The frame is the middle of a fan-cooled 0.55 kW motor, dusty and hosed down in use. It holds the stator, joins two end shields and sheds the heat. Air blows along it from the rear, and it may reach 80 °C.

Datum: centre of the front face, z to the rear.
- Stator core: steel, 120.10 mm across, from z = 32 to 107. Windings reach from 9 to 130, within 111 mm diameter.
- End shields at z = 0 and 135: 129.96 mm spigots 3 mm long, and four M5 screws each on a 148 mm circle, at top, bottom and sides.
- Terminal box on top: a flat 76 mm square, 81 mm above the axis, centred at z = 45, with M4 screws at ±32.5 mm. Six leads pass up into it. An M4 earth screw sits at z = 24, 93.2 mm above the axis.
- Rating plate on one side: M3 screws at z = 35 and 105.
- Fan cowl: 159.6 mm inside, from z = 135 rearwards.

Make 6,000 a year.

Heat and the many attached pieces point to a finned aluminium casting, and 6,000 a year suits a die. In each quarter the fins stand parallel, so a slide can draw off them. They taper to 2 mm at the tip and stop 4 mm short of the rear face, where the cowl begins.

The bore is 120.00 mm in a 4.5 mm barrel, so the core is held by 0.10 mm of shrinkage. At 80 °C the aluminium outgrows the steel by 9.8e-6 x 60 x 120 = 0.07 mm, and 0.03 mm of grip remains. The bore is machined only to z = 107, where a 117.4 mm shoulder stops the core as it drops in.

Each end has a 130 mm recess for its shield. Seven of the eight screw lugs have pockets for nuts. The top front one is tapped, because the terminal pedestal leaves no room for a nut. Two openings in the barrel let the leads up, and the earth post is cast on. Slotted pads take the bolts of bolt-on feet, webs behind them hold the nuts, and two ears serve for lifting.

CAD program (CadQuery, mm):

```python
"""Motor frame."""

from math import cos, radians, sin, tan
import cadquery as cq

FRAME = 272
REAR = 407
STOCK = 0.5
DRAFT = 1.5
QUARTERS = (0, 90, 180, 270)


def polar(r, angle, about=(0, 0)):
    return about[0] + r * cos(radians(angle)), about[1] + r * sin(radians(angle))


def both(half):
    """A symmetric outline or pattern from its right half."""
    return [*half, *[(-x, y) for x, y in reversed(half)]]


def rect(x0, x1, y0, y1):
    (x0, x1), (y0, y1) = sorted((x0, x1)), sorted((y0, y1))
    return [(x0, y0), (x1, y0), (x1, y1), (x0, y1)]


def square(half):
    return rect(-half, half, -half, half)


PITCHES = {3: 0.5, 4: 0.7, 5: 0.8, 6: 1, 8: 1.25, 10: 1.5, 14: 1.5, 20: 1.5}
CLEAR = {3: 3.4, 4: 4.5, 5: 5.5, 6: 6.6, 8: 8.4, 10: 11}
BOX_THREAD = (4, 10)
EARTH_THREAD = (4, 11)
PLATE_THREAD = (3, 7)
TIE_THREAD = (5, 9)
FRAME_L = REAR - FRAME
SHIELD_R = 69.5
BARREL_R = 64.5
FRAME_BORE = 60
LIP_R = 65
LIP_H = 3
FRAME_CORE = [(LIP_R - 0.4, -STOCK), (LIP_R - 0.6, LIP_H), (FRAME_BORE - 0.3, LIP_H)]  # each end as cast
FRAME_MOUTH = [(LIP_R + 0.5, 0), (LIP_R, 0.5), (LIP_R, LIP_H + 0.5), (FRAME_BORE + 0.5, LIP_H + 0.5), (FRAME_BORE, LIP_H + 2)]
LUG_R = 79
LUG_W = 9
LUG_L = 19
NUT_AT = 8.5
TIE_R = 74
EYE_H = 63
TIES = [polar(TIE_R, a) for a in (90, 0, 180, 270)]
FINS, FEET = {9: 77, 22: 77, 35: 75, 47: 68}, (39.5, 95.5)  # offset: tip; stations of the pads for feet
CORE_AT = 304
CORE_L = 75
STATOR_STOP = (FRAME_BORE - 1.3, CORE_AT + CORE_L - FRAME)
PLATE_AT = 70
PLATE_SCREWS = (-35, 35)
BOX_AT = 45
PEDESTAL = 38
PEDESTAL_H = 81
SQUEEZED = 1.2
BOX_SCREWS = square(32.5)
EARTH = (-21, 0)
EARTH_H = 11
EARTH_TOP = PEDESTAL_H + SQUEEZED + EARTH_H


def joined(bodies):
    """All the bodies as one."""
    first, *rest = [body.val() for body in bodies]
    return cq.Workplane(obj=first.fuse(*rest).clean())


def turned(outline):
    """A closed outline of (radius, z), revolved."""
    return cq.Workplane("XZ").polyline(outline).close().revolve(360, (0, 0, 0), (0, 1, 0))


def rod(r, z0, z1, taper=0):
    """A round from z0 to z1 that narrows by the taper."""
    return turned([(0, z0), (r, z0), (r - abs(z1 - z0) * tan(radians(taper)), z1), (0, z1)])


def drafted(outline, z0, z1, corner=0, taper=DRAFT):
    """A polygon drawn from z0 to z1, narrowing by the taper."""
    base = cq.Sketch().polygon([*outline, outline[0]])
    if corner:
        base = base.vertices().fillet(corner)
    body = cq.Workplane("XY").placeSketch(base).extrude(abs(z1 - z0), taper=taper)
    return (body if z1 > z0 else body.mirror("XY")).translate((0, 0, z0))


def narrowed(outline, corner, inset, z):
    """A square-cornered outline drawn smaller at z, its corner arcs kept concentric."""
    wire = cq.Workplane("XY", origin=(0, 0, z))
    for i, (x, y) in enumerate(outline):
        (x0, y0), (x1, y1) = outline[i - 1], outline[(i + 1) % len(outline)]
        into = cq.Vector(x - x0, y - y0).normalized()
        out = cq.Vector(x1 - x, y1 - y).normalized()
        centre = cq.Vector(x, y) + (out - into) * corner
        r = corner - inset * into.cross(out).z
        start, mid, end = centre - out * r, centre + (into - out) * (r / 2**0.5), centre + into * r
        wire = wire.lineTo(start.x, start.y) if i else wire.moveTo(start.x, start.y)
        wire = wire.threePointArc((mid.x, mid.y), (end.x, end.y))
    return wire.close().val()


def drilled(d, depth):
    """A hole down from z = 0, with the drill's point."""
    tip = -depth - (d / 2 - 0.2) * tan(radians(20))
    return turned([(0, 1), (d / 2, 1), (d / 2, -depth), (0.2, tip), (0, tip)])


def pilot(size, depth):
    """Diameter and depth of the hole under a thread."""
    return round(size - PITCHES[size] + 0.01, 1), depth + 1.6 * PITCHES[size]


def tapped(size, depth):
    return drilled(*pilot(size, depth)).union(rod(size / 2, 1, -depth))


def upright(body):
    """From a plan (across, station), with z pointing down."""
    return body.rotate((0, 0, 0), (1, 0, 0), 90)


def spun(body, angle):
    return body.rotate((0, 0, 0), (0, 0, 1), angle)


def from_top(body, x, station, height):
    return body.rotate((0, 0, 0), (1, 0, 0), -90).translate((x, height, station))


def from_front(body, x, y, station):
    return body.rotate((0, 0, 0), (1, 0, 0), 180).translate((x, y, station))


def from_side(body, side, x, height, station):
    return body.rotate((0, 0, 0), (0, 1, 0), side * 90).translate((x, height, station))


def radial(outline, r0, r1, corner=0, taper=DRAFT):
    """A plan (across, station) drawn along +Y from r0 to r1."""
    return upright(drafted(outline, -r0, -r1, corner, taper))


def fin_pair(offset, start=3):
    """Two fins along +Y, ramped down toward the end rings."""
    root, tip, end = (BARREL_R**2 - offset**2) ** 0.5 - 2.5, FINS[offset], FRAME_L - 4
    side = (
        cq.Sketch()
        .polygon([(root, start), (root + 6, start + 1), (tip, start + 11), (tip, end - 1 - offset**2 / 200),
                  (root + 6, end - 0.3), (root, end), (root, start)])
        .vertices(">X")
        .fillet(3)
    )
    section = [(offset + x, y) for x, y in both([(1 + (tip - root) * tan(radians(DRAFT)), root - 1), (1, tip + 1)])]
    fin = (
        cq.Workplane("YZ").placeSketch(side).extrude(offset + 5)
        .intersect(cq.Workplane("XY").polyline(section).close().extrude(FRAME_L))
    )
    return [fin, fin.mirror("YZ")]


def bore_cores():
    """The top shield screw's hole, and grooves in the bore that thin the pedestal's bosses."""
    grooves = [spun(drafted(rect(-4, 4, 54, 61.5), 2, BOX_AT + PEDESTAL + 3, 1.5, 0.6), side * 31) for side in (-1, 1)]
    return [rod(1.95, -1, 9, 1.5).translate((*TIES[0], 0)), drafted(rect(-7, 7, 55, 64.1), 2, 10.5, 1.5), *grooves]


def foot_slots(foot):
    """The slots in a pair of pads."""
    outline = (
        cq.Sketch()
        .polygon([(57, foot - 3.1), (77, foot - 3.8), (77, foot + 3.8), (57, foot + 3.1), (57, foot - 3.1)])
        .vertices("<X")
        .fillet(3)
    )
    slot = cq.Workplane("YZ", origin=(43, 0, 0)).placeSketch(outline).extrude(13)
    return [slot, slot.mirror("YZ")]


def ear(foot, base, top):
    outline = (
        cq.Sketch()
        .polygon([(46.5, foot - base), (69.5, foot - top), (69.5, foot + top), (46.5, foot + base), (46.5, foot - base)])
        .vertices(">X")
        .fillet(2)
    )
    body = cq.Workplane("YZ").placeSketch(outline).extrude(60)
    body = body.intersect(radial(rect(45, 54, 0, FRAME_L), 46, 70, taper=4))
    return [body, body.mirror("YZ")]


def frame_casting():
    # the webs hold the nuts of bolt-on feet
    comb = joined([
        *[fin for offset in FINS for fin in fin_pair(offset)],
        *[radial(rect(side * 35, side * 47, foot + web - 1.5, foot + web + 1.5), 42, 67)
          for side in (-1, 1) for foot in FEET for web in (-6.5, 6.5)],
    ])
    slots = [foot_slots(foot) for foot in FEET]

    # with slotted pads for the feet
    below = joined([comb, *[radial(rect(side * 46.5, side * 53, foot - 8.5, foot + 8.5), 46.5, 67.5, 1)
                            for side in (-1, 1) for foot in FEET]])
    steps = [radial(rect(side * 44, side * 50, 0, FEET[0] - 13), 70, 58, taper=8) for side in (-1, 1)]  # the outer fins are lower ahead of them
    below = below.cut(joined([*slots[0], *slots[1], *steps]))

    # the front pair are lifting eyes
    ears = [body for foot, base, top in zip(FEET, (10, 13), (5.5, 9)) for body in ear(foot, base, top)]
    above = joined([
        *[fin for offset in FINS
          for fin in fin_pair(offset, FEET[1] + 4 if offset > PEDESTAL else BOX_AT + PEDESTAL - (3 if offset < 34 else 15))],
        *ears,
    ]).cut(joined(slots[-1]))

    room = both([(4.5, -31), (4.5, -34), (29.2, -34), (29.2, -29.2), (34, -29.2), (34, 29.2), (29.2, 29.2), (29.2, 34)])
    top, floor = PEDESTAL_H + 1, 47
    hollow = cq.Solid.makeLoft(
        [narrowed(room, 1.4, 0, -top), narrowed(room, 1.4, (top - floor) * tan(radians(0.8)), -floor)], True
    )
    pedestal = radial(square(PEDESTAL + 0.8), 48, PEDESTAL_H, 4)
    pedestal = pedestal.cut(upright(cq.Workplane(obj=hollow)))  # its front boss shuts the top shield screw in

    lug = radial(rect(-LUG_W - 0.4, LUG_W + 0.4, -2, LUG_L), 62, LUG_R, 1)
    for plan in (rect(-4.3, 4.3, NUT_AT - 0.17, NUT_AT + 5.2), rect(-3, 3, NUT_AT + 1, LUG_L + 1)):
        lug = lug.cut(radial(plan, LUG_R + 0.1, 67.5, taper=1))
    rear_lug = lug.mirror("XY", (0, 0, FRAME_L / 2))

    frame = turned([(0, -1), (SHIELD_R, -1), (SHIELD_R, 5), (BARREL_R, 9), (BARREL_R, FRAME_L - 9), (SHIELD_R, FRAME_L - 5.5),
                    (SHIELD_R, FRAME_L + 1), (0, FRAME_L + 1)])
    frame = frame.cut(joined([radial(rect(side * 11, side * 23.5, 13, 30), 70, 50, 3) for side in (-1, 1)]))  # lead outlets
    frame = joined([
        frame,
        pedestal.translate((0, 0, BOX_AT)),
        radial(rect(-LUG_W - 0.4, LUG_W + 0.4, -2, NUT_AT), 62, LUG_R, 1),
        *[spun(lug, angle) for angle in (90, 180, 270)],
        *[spun(rear_lug, angle) for angle in QUARTERS],
        *[from_side(rod(3.8, 62, FINS[9], DRAFT), -1, 0, 0, PLATE_AT + z) for z in PLATE_SCREWS],
    ])
    frame = joined([frame, above, spun(comb, 90), spun(below, 180), spun(comb, 270)])
    frame = frame.union(from_top(rod(4.8, 62, EARTH_TOP, 0.6), EARTH[1], BOX_AT + EARTH[0], 0))  # earth post
    frame = frame.cut(joined(bore_cores()))
    end = [(100, -STOCK), *FRAME_CORE]
    return frame.intersect(turned([*end, STATOR_STOP, *[(r, FRAME_L - z) for r, z in reversed(end)]]))


front = [(100, 0), *FRAME_MOUTH, (FRAME_BORE, STATOR_STOP[1]), (50, STATOR_STOP[1])]
rear = [(100, 0), *FRAME_MOUTH[:3], (50, LIP_H + 0.5)]
frame = frame_casting().intersect(turned([*front, *[(r, FRAME_L - z) for r, z in reversed(rear)]]))
frame = frame.cut(joined([
    from_front(tapped(*TIE_THREAD), *TIES[0], 0),  # tapped, as the box leaves no room for a nut
    from_top(tapped(*EARTH_THREAD), EARTH[1], BOX_AT + EARTH[0], EARTH_TOP),
    *[rod(CLEAR[5] / 2, 0, NUT_AT + 1).translate((*p, 0)) for p in TIES[1:]],
    *[rod(CLEAR[5] / 2, FRAME_L, FRAME_L - NUT_AT - 1).translate((*p, 0)) for p in TIES],
    *[from_top(tapped(*BOX_THREAD), x, BOX_AT + z, PEDESTAL_H) for x, z in BOX_SCREWS],
    *[from_side(tapped(*PLATE_THREAD), -1, -FINS[9], 0, PLATE_AT + z) for z in PLATE_SCREWS],
    *[from_side(rod(3, 42, 56), side, 0, EYE_H, FEET[0]) for side in (-1, 1)],
]))

result = frame
```
